On a robot's wrist, a belt pulley drives the input shaft of a small reducer. I need the piece that supports this shaft between reducer and pulley. Measure from the rear face of the reducer's flange, outward along the shaft.

The flange is 72 mm across, with eight M3 holes on a 64 mm circle; the same screws hold the reducer to the forearm. Inside them a round spigot, 55.96 mm across, stands 2 mm proud. The 8 mm shaft carries a ball bearing, 8 × 14 × 4 mm, seated against a collar at 2.5 mm. The pulley's flange, 34 mm across, starts at 7.5 mm and turns at up to 2,850 rpm. Allow 100 N of belt pull. The bearing must run true to the reducer and must not creep out toward the pulley. One per arm, 60 arms a year.

There are only 7.5 mm between reducer and pulley, so the cap is a thin stepped disc 7.2 mm high, turned from 6061-T6. That leaves 0.3 mm to the pulley.

A 56 mm recess, 2.5 mm deep, centres it on the reducer's spigot. Recess and bearing seat are bored in one chucking, so the shaft runs true to the reducer. The seat is 13.99 mm for a light press on the 14 mm bearing, and spans 2.5 to 6.5 mm. Beyond it the bore closes to 12 mm, and this 0.7 mm lip keeps the bearing from moving toward the pulley.

The rim is 72 mm across and 4 mm thick, with eight 3.4 mm holes. Above it the disc narrows to 58 mm, which just clears the M3 heads. They end at 7 mm, below the cap's own top.

The part in build123d (millimetres):

```python
"""J5 bearing cap."""

import math
from collections import namedtuple
from build123d import *

Screws = namedtuple("Screws", "points m length")
Turned = namedtuple("Turned", "start outside inside", defaults=[()])  # steps are (diameter, up to z) or (diameter, up to z, end diameter)
Reducer = namedtuple("Reducer", "output body flange front thick length bore rear case_screws output_screws")


def circle(pcd, count, start=0):
    return tuple(polar(pcd / 2, start + k * 360 / count) for k in range(count))


def polar(r, angle):
    return r * math.cos(math.radians(angle)), r * math.sin(math.radians(angle))


CLEARANCE = {3: 3.4, 4: 4.5, 5: 5.5, 6: 6.6, 8: 9, 10: 11, 12: 13.5, 16: 18}
N7 = 0.02
WRIST_REDUCER = Reducer(44, 56, 72, 15, 4, 21, 14, 8, Screws(circle(64, 8, 22.5), 3, 10), Screws(circle(35, 4, 15) + circle(35, 4, -15), 4, 12))
J5_CASE_SCREWS = WRIST_REDUCER.case_screws._replace(length=16)
J5_CAP = Turned(0, [(72, 4), (58, 7.2)], [(56, 2.5), (14 - N7 / 2, 6.5), (12, 7.2)])
DOWN = (Align.CENTER, Align.CENTER, Align.MAX)
CUT = Mode.SUBTRACT


def lift(z):
    return Pos(0, 0, z)


def seats(screws, at):
    return [at * Pos(x, y) for x, y in screws.points]


def bore(at, d, depth):
    """A hole from that place (or those places) into the face."""
    with Locations(*(at if isinstance(at, list) else [at])):
        Cylinder(d / 2, depth, align=DOWN, mode=CUT)


def clear(screws, at, depth):
    bore(seats(screws, at), CLEARANCE[screws.m], depth)


def revolved(corners, at=Pos(), mode=Mode.ADD):
    """A body of revolution about z from (r, z) or (r, z, corner radius)."""
    with BuildSketch(Plane(at * Plane.XZ.location)) as half:
        Polygon(*[c[:2] for c in corners], align=None)
        for r, z, corner in (c for c in corners if len(c) > 2):
            fillet(half.vertices().sort_by_distance((r, z, 0))[0], corner)
    revolve(half.sketch, Axis(at.position, Plane(at).z_dir), mode=mode)


def outline_of(steps, edge):
    """Half the section of a stepped round body, with a lead-in chamfer on each square outside corner."""
    def run(rows):
        points, z = [], steps.start
        for d, to, *end in rows:
            points += [(d / 2, z), ((end[0] if end else d) / 2, to)]
            z = to
        return points
    outside = run(steps.outside)
    loop = outside + (run(steps.inside) or [(0, steps.start), (0, outside[-1][1])])[::-1]
    loop = [Vector(p) for k, p in enumerate(loop) if p != loop[k - 1]]
    corners = []
    for a, b, c in zip(loop[-1:] + loop, loop, loop[1:] + loop[:1]):
        u, v = b - a, c - b
        broken = edge and b.X > 0 and u.normalized().cross(v.normalized()).Z > 0.99 and min(u.length, v.length) > 2.4 * edge
        corners += [b - u.normalized() * edge, b + v.normalized() * edge] if broken else [b]
    return [(p.X, p.Y) for p in corners]


def turned(steps, edge=0.5, at=Pos(), mode=Mode.ADD):
    revolved(outline_of(steps, edge), at, mode)


steps = J5_CAP
screws = J5_CASE_SCREWS
edge = 0.2

with BuildPart() as piece:
    turned(steps, edge)
    if screws:
        clear(screws, lift(steps.outside[-1][1]), steps.outside[-1][1] - steps.start)

result = piece.part
```
